Each jaw of our small electric gripper needs a magnet hung beneath it, so that field sensors can follow the jaw. Please design the piece that holds it.

Take the jaw's underside as datum. It has an M2 thread, 4.5 mm deep. Below it the piece travels 10 mm along a slot 3.4 mm wide, whose floor is 11.65 mm down. The magnet is a bought cylinder, 2 mm across and 8 mm long, standing upright. Switches in the side of the body lie 6.65 mm below the datum, and the magnet's middle should be at that height. Another sensor looks up from below the slot.

The piece is fitted from below, through the slot, with the jaw already in place. It sees only the jerk of the jaw starting and stopping, in air up to 60 °C. We need 3,000 a year.

The magnet's field must reach sensors beside and below it, so the carrier cannot be magnetic steel. I turn it from 6061 aluminium bar and anodise it black.

The body is 3 mm across, which leaves 0.2 mm each side in the slot. It hangs 11.3 mm down, 0.35 mm clear of the slot's floor. An M2 stud 3.5 mm long screws into the jaw. A neck 1.5 mm across and 1 mm long under the thread lets the shoulder seat flat.

The magnet is bonded into a 2.05 mm bore from below, inside a wall of just under 0.5 mm. The bore is 8.6 mm deep, so the magnet sits 0.6 mm up from the end and its middle lies 6.7 mm below the jaw. Those 0.6 mm hold a cross slot 1 mm wide, where a 3 mm screwdriver turns the carrier from below.

The part in CadQuery (millimetres):

```python
"""Magnet carrier."""

import cadquery as cq

LEAD_IN = 0.3
CARRIER_D = 3
CARRIER_L = 11.3
CARRIER_STUD = 3.5
CARRIER_NECK, DRIVER_SLOT_W, DRIVER_SLOT_DEPTH = (1.5, 1), 1, 0.6
MAGNET_L = 8
MAGNET_BORE = 2.05


def turned(profile):
    """The half section through (radius, z) of a piece about z."""
    return cq.Workplane("XZ").polyline(profile).close()


def carrier_profile():
    """From the shoulder that bears on the jaw: M2 stud above, magnet below."""
    r, (neck_d, neck_l), stud = CARRIER_D / 2, CARRIER_NECK, 2 / 2
    return [(0, -CARRIER_L), (r, -CARRIER_L), (r, 0), (neck_d / 2, 0), (neck_d / 2, neck_l), (stud, neck_l),
            (stud, CARRIER_STUD - LEAD_IN), (stud - LEAD_IN, CARRIER_STUD), (0, CARRIER_STUD)]


underside = cq.Workplane("XY", origin=(0, 0, -CARRIER_L))
bore = underside.circle(MAGNET_BORE / 2).extrude(MAGNET_L + DRIVER_SLOT_DEPTH)
slot = underside.rect(CARRIER_D + 1, DRIVER_SLOT_W).extrude(DRIVER_SLOT_DEPTH)  # for a 3 mm screwdriver

carrier = turned(carrier_profile()).revolve(360, (0, 0, 0), (0, 1, 0)).cut(bore).cut(slot)

result = carrier
```
